The oil level gauge of a sealed transformer is a steel pipe standing on the cover, and this part holds it. The cover is 6 mm mild steel with a 30 hole; take its top face as zero.

The pipe's foot has an M42 × 2 outside thread from 1.6 to 19. It squeezes a flat gasket, 32 × 39 and 2 thick, directly on the cover to 1.6. Someone will later turn fittings at the top of the pipe with a spanner, and the pipe must not unscrew with them. An M6 × 10 set screw is available for that.

The tank is filled through this opening under vacuum; in service the pressure stays between −13 and 25 kPa. The joint to the cover must be oil-tight and permanent, outdoors. We build 500 units a year, with one of these in each.

A plain threaded ring does this. It is turned from S235 tube, because it is welded to a mild steel cover, and tube leaves little to bore out.

It is 16 high and tapped M42 × 2 right through. The pipe's thread starts at 1.6, so about 14 mm engage, or seven turns. With the thread open at the bottom, the gasket lies on the cover itself and the ring's own thread needn't seal.

The outside is 60, which leaves a 9 mm wall. That wall takes the weld at its foot and gives the M6 set screw enough thread. The screw enters radially at half height, 8 up, and locks the pipe. The ring's upper edge is chamfered. It is painted with the cover, its thread masked.

CAD program (CadQuery, mm):

```python
"""Gauge socket."""

import cadquery as cq

LEVEL_D = 42
GAUGE_SOCKET_D = 60
GAUGE_SOCKET_H = 16
SET_SCREW_Z = 8
MOUTH = 0.3  # chamfer outside a tapped hole's thread
SET_SCREW_D = 6


def boss(thread_d, d, h):
    """A ring, tapped through and chamfered at the thread's mouth."""
    return (
        cq.Workplane("XZ")
        .polyline([
            (thread_d / 2 + MOUTH, h),
            (thread_d / 2, h - MOUTH),
            (thread_d / 2, 0),
            (d / 2, 0),
            (d / 2, h - 1),
            (d / 2 - 1, h),
        ])
        .close()
        .revolve(360, (0, 0, 0), (0, 1, 0))
    )


set_screw_hole = (
    cq.Workplane("YZ", origin=(GAUGE_SOCKET_D / 2, 0, SET_SCREW_Z))
    .circle(SET_SCREW_D / 2)
    .extrude(-GAUGE_SOCKET_D / 4)
)

socket = boss(LEVEL_D, GAUGE_SOCKET_D, GAUGE_SOCKET_H).cut(set_screw_hole)

result = socket
```
